In a finger exoskeleton, a small pinion has to swing the outer half of the linkage. This link is the pinion's crank.

Measure from the pinion's axis. The pinion has a hexagon hub, 3.6 mm across flats and 2.5 mm long, which is pressed into the link and turns with it on a 2 mm pin. One corner of the hexagon must point 43° from the line between the pivots, on the side away from the parallel bar described below, or the teeth won't mesh in the right position. The far pivot, also a 2 mm pin, is 30 mm away, in a fork with a 2.8 mm slot. The pinion's end runs in a slot of the same width.

A second bar runs parallel on one side, with 7 to 9 mm between the pivot lines. The link swings through about 70°. A stiff finger joint can load it with 0.68 N m at the pinion. 400 a year.

Both ends run in 2.8 mm slots, so this is a flat link of 2.5 mm sheet. Wire erosion gives the outline and the hexagon in one setting, several sheets at a time, and keeps the hexagon within the hundredth or two that its press fit allows, where a laser can stray by 0.1 mm; the pivot hole is then reamed and the link hard anodised against wear, with the hexagon plugged to keep its press fit.

The bar is 4 mm wide. Taking the full 0.68 N m on that section, 2.5 x 4² / 6 = 6.7 mm³, gives about 100 MPa, a fifth of what 7075-T6 yields at.

The pinion end can't stay 4 mm wide: the hexagon measures 4.2 mm across its corners and would cut the bar in two. So it swells to a round eye of 6.4 mm, which leaves 1.1 mm outside the corners, and 1.5 mm fillets lead into the bar.

Between the pivots the bar follows an arc with a 5 mm rise, bowed away from its parallel neighbour.

The model, in build123d:

```python
"""Curved bar."""

import math
from build123d import *

BAR_W = 4
BLADE_T = 2.5
PIN_D = 2
OUTER_L = 30
OUTER_ANGLE = -43
CURVE_RISE = 5
HUB_AF, HUB_R = 3.6, 3.2


def sin(angle):
    return math.sin(math.radians(angle))


def cos(angle):
    return math.cos(math.radians(angle))


def polar(r, angle):
    return Vector(r * cos(angle), r * sin(angle))


def hexagon(angle=0):
    return [tuple(polar(HUB_AF / 2 / cos(30), angle + 60 * k))[:2] for k in range(6)]


def blade(outline, holes, hub=None):
    """A flat link. hub: the angle of the hexagon by which a gear drives it, which is plugged for the coat."""
    with BuildPart() as part:
        with BuildSketch() as sketch:
            add(outline)
            if hub is not None:
                Circle(HUB_R)
                fillet([v for v in sketch.vertices() if v.X > 0 and abs(Vector(v).length - HUB_R) < 1e-3], 1.5)
                Polygon(*hexagon(hub), align=None, mode=Mode.SUBTRACT)
            with Locations(*[(x, 0) for x in holes]):
                Circle(PIN_D / 2, mode=Mode.SUBTRACT)
        extrude(amount=BLADE_T / 2, both=True)
    return part.part


with BuildSketch() as outline:
    SlotArc(Edge.make_three_point_arc((0, 0), (OUTER_L / 2, CURVE_RISE), (OUTER_L, 0)), BAR_W)

result = blade(outline.sketch, [OUTER_L], hub=-OUTER_ANGLE)
```
